- Function: hinge journal on one side of a child's prosthetic wrist, put in from the limb's side.
- Distances run outward from the inner ear's face toward the limb:
  - inner ear: 9.4 mm recess to 0.7, then a 6.0 mm hole to 2.4; turns with the sleeve
  - middle ear: 6.2 mm bore, 2.7 to 5.4; must swing freely through 30°
  - washer: 6.4 mm bore, 5.6 to 6.1
  - outer ear: 6.0 mm hole, 6.1 to 8.4; turns with the sleeve
- An ISO 7380 M4 × 6 screw closes the joint from outside, its head in a recess that starts at 8.4. It must not clamp the middle ear.
- Load: 190 N across the axis in a fall.
- The limb is about 1 mm from the inner end. Sweat and rain.
- 400 a year.

The screw must be tight while the hinge stays free, so the sleeve itself sets the distance. It is 8.4 mm long, and the screw's head seats on its end instead of squeezing the ears.

It is turned from 303 stainless, which machines well, though 304 stands sweat better. The outside is 6.06 mm: a press fit in the two 6.0 mm holes, and a running fit in the 6.2 mm bore. There 190 N over 2.7 mm of length gives about 12 MPa.

A 9 mm flange keeps it from pulling through. The flange is only 0.7 mm thick, to lie flush in its recess, and its edge toward the limb is bevelled by 0.2 mm. A hexagon socket, 4.05 mm across flats and 2 mm deep, takes a 4 mm key that holds the sleeve while the screw is turned. Behind it 6.4 mm remain for the M4 thread, enough for the whole screw.

CAD program (build123d, mm):

```python
"""Wrist sleeve."""

from build123d import *

LEAD_IN = 0.3
ARCH_EAR = (21.8, 24.2)
SLEEVE_D = 6.06
SLEEVE_END = 30.2
SLEEVE_FLANGE_D = 9
SLEEVE_FLANGE_T = 0.7
WRIST_THREAD = 4
SLEEVE_KEY_AF, SLEEVE_KEY_DEPTH = 4.05, 2  # an ISO 2936 key of 4 mm holds the sleeve against its screw
SLEEVE_L = SLEEVE_END - ARCH_EAR[0]
SLEEVE_BEVEL = 0.2


def side_plane(y=0):
    """A sketch plane in x and z at y; it extrudes toward -Y."""
    return Plane.XZ.offset(-y)


def outline(*points, mode=Mode.ADD):
    """A polygon in the open sketch, whichever way round its corners are listed."""
    area = sum(a[0] * b[1] - a[1] * b[0] for a, b in zip(points, (*points[1:], points[0])))
    return Polygon(*(points if area > 0 else points[::-1]), align=None, mode=mode)


def flanged_sleeve(d, length, flange_d, flange_t, bevel, thread):
    with BuildPart() as sleeve:
        with BuildSketch(side_plane()):
            outline((thread / 2, 0), (flange_d / 2 - bevel, 0), (flange_d / 2, bevel), (flange_d / 2, flange_t), (d / 2, flange_t),
                    (d / 2, length - LEAD_IN), (d / 2 - LEAD_IN, length), (thread / 2, length))
        revolve(axis=Axis.Z)
    return sleeve.part


with BuildPart() as sleeve:
    add(flanged_sleeve(SLEEVE_D, SLEEVE_L, SLEEVE_FLANGE_D, SLEEVE_FLANGE_T, SLEEVE_BEVEL, WRIST_THREAD))
    with BuildSketch():
        RegularPolygon(SLEEVE_KEY_AF / 2, 6, major_radius=False)
    extrude(amount=SLEEVE_KEY_DEPTH, mode=Mode.SUBTRACT)

result = sleeve.part
```
